After a turbopump has stopped, a user loosens a knob by hand to let air into a 5 L chamber, which may rise by no more than 20 mbar a second; this is the core of that valve, and 1,500 are needed a year. It screws into a G1/8 thread, 10 deep in the pump's aluminium body, whose outer face has a Ø13.5 counterbore 1.15 deep for an O-ring of 10 × 1.5; from the bottom of the thread a Ø3 channel leads to the vacuum. A Ø20 nylon knob is moulded round the outer end, from 0.5 to 8.5 above that face, and must not pull off.

The rate of venting is fixed by a hole, not by how far the user turns the knob, unless it is unscrewed right out. A Ø0.8 cross hole passes 0.5 mm² × 0.2 L/s per mm² × 0.7 = 0.07 L/s, which raises 5 L by 14 mbar a second. A Ø1 hole would give 22 and break the limit. The cross hole opens from a 2 mm wide relief above the thread into a Ø3 bore that runs out at the inner end.

A Ø15 collar closes the valve. It lands on the metal round the counterbore, so the O-ring is always squeezed by 0.35. At 0.907 pitch it lets go after 0.35 / 0.907 = 0.4 turn. A 1 mm plain land backs the ring from inside when shut.

The collar is 6 high and has a groove 1.5 wide and 1 deep, which the nylon fills and so can't slide off. Collar and groove are both round, though, and alone would leave only the nylon's shrinkage to make the stem turn with the knob, a grip that damp and creep weaken. So the collar has a straight knurl of 0.8 pitch, 0.35 deep and Ø15 over its crests, on the 2.5 mm between the groove and its outer end, well clear of the face that lands on the body. The nylon fills this too, and turns the stem by its teeth. The stem is turned from 303 stainless, which cuts cleanly and bears repeated turning in an aluminium thread.

The model, in CadQuery:

```python
"""Vent stem."""

import cadquery as cq

G18 = (9.728, 0.907)
SEAL_LAND = 1
GAS_DEPTH = 10
GAS_D = 3
CROSS_D, CROSS_Z = 0.8, -2  # restrictor: 14 mbar a second into 5 litres
STEM_D = 15
STEM_H = 6
SPIGOT_H, SPIGOT_CHAMFER = 8, 0.7
STEM_RELIEF = (8.2, G18[0], -SEAL_LAND - 2, 2)
STEM_KEY = (STEM_D - 2, STEM_D, 2, 1.5)
KNURL_Z = STEM_KEY[2] + STEM_KEY[3]  # from the groove to the outer end
KNURL_TEETH, KNURL_DEPTH = 59, 0.35  # straight, 0.8 pitch: the knob turns the stem by it


def ring(d1, d2, z, height):
    return (
        cq.Workplane("XY", origin=(0, 0, z))
        .circle(d2 / 2)
        .circle(d1 / 2)
        .extrude(height)
    )


spigot = (
    cq.Workplane("XY")
    .circle(G18[0] / 2)
    .extrude(-SPIGOT_H)
    .faces("<Z")
    .edges()
    .chamfer(SPIGOT_CHAMFER)
)
head = cq.Workplane("XY").circle(STEM_D / 2).extrude(STEM_H)

gas_bore = cq.Workplane("XY").circle(GAS_D / 2).extrude(-GAS_DEPTH)
cross_bore = (
    cq.Workplane("YZ", origin=(0, 0, CROSS_Z))
    .circle(CROSS_D / 2)
    .extrude(STEM_D / 2)
)
knurl = (
    cq.Workplane("XY", origin=(0, 0, KNURL_Z))
    .polarArray(STEM_D / 2, 0, 360, KNURL_TEETH)
    .polygon(4, 2 * KNURL_DEPTH)
    .extrude(STEM_H - KNURL_Z)
)

result = (
    head.union(spigot)
    .cut(ring(*STEM_RELIEF))
    .cut(ring(*STEM_KEY))
    .cut(gas_bore)
    .cut(cross_bore)
    .cut(knurl)
)
```
